An upright aluminium tube, 18 mm outside and of 176 mm² section, brings the transformer leads down inside each pole of an SF6 breaker; near its lower end it passes through a contact socket with an M24 x 1.5 thread, which must be held in place and earthed. The tube stands 53 mm to the right of the pole's axis and runs down through a slot 56 mm wide in the cast aluminium base. Beside the slot the base has a flat ledge, 115 mm above the tube's end, inside a 150 mm bore, with M6 threads 44 mm to the right of the axis and 34 mm to front and rear. A pull rod works up to 21 mm to the right of the axis, a failure of the insulation may send 31.5 kA through for 0.25 s, and 900 are needed a year.

The socket hangs over a slot, so a flat plate bridges it and rests on the ledge at both ends. I cut it by laser from 6 mm aluminium 5083 and tap it for the socket; 6 mm hold 6 / 1.5 = 4 turns of thread.

Fault current leaves the socket both ways. Where the plate reaches the ledge it is still 25 mm wide, so the two arms offer 2 x 25 x 6 = 300 mm². The tube has 176 mm², so the plate isn't the part that gets hottest.

Its inner edge is straight and lies 34 mm from the axis, 13 mm clear of the pull rod. As the plate doesn't surround the rod, it can be fitted with the rod in place. The outer side comes to a blunt, rounded point, which keeps over 5 mm of metal round the thread and stays 4 mm inside the bore.

Two 6.6 mm holes take the screws.

The model, in OpenSCAD:

```openscad
// Earth bridge. Spans the slot in the base, and holds the socket round the lead tube.

$fn = 96;
eps = 0.01;

CLEAR_6 = 6.6;  // clearance hole for M6
LEAD_X = 53;
// steady and earth the lead tube's lower end
EARTH_SOCKET = 24;
BRIDGE_T = 6;
BRIDGE_SCREWS = [[44, -34], [44, 34]];

x = BRIDGE_SCREWS[1][0];
y = BRIDGE_SCREWS[1][1];
eye = EARTH_SOCKET / 2 + 7;

end_r = 9;   // corners at the screws
nose_r = 20; // corner around the lead tube
nose_x = LEAD_X + eye + 1;
slant = atan2(y + 10, nose_x - (x + 7));  // slope of the edges that meet at the nose

module half_disc(r) {
    intersection() {
        circle(r = r);
        translate([0, -r]) square([r, 2 * r]);
    }
}

module outline() {
    hull() {
        for (side = [-1, 1]) {
            translate([x - 10 + end_r, side * (y + 10 - end_r)])
                circle(r = end_r);
            translate([x + 7 - end_r * tan(slant / 2), side * (y + 10 - end_r)])
                circle(r = end_r);
        }
        translate([nose_x - nose_r / sin(slant), 0])
            half_disc(nose_r);
    }
}

module drill(diameter, start, end, places = [[0, 0]]) {
    for (p = places)
        translate([p[0], p[1], start - eps])
            cylinder(d = diameter, h = end - start + 2 * eps);
}

module bridge() {
    difference() {
        linear_extrude(BRIDGE_T) outline();
        drill(EARTH_SOCKET, 0, BRIDGE_T, [[LEAD_X, 0]]);
        drill(CLEAR_6, 0, BRIDGE_T, BRIDGE_SCREWS);
    }
}

bridge();
```
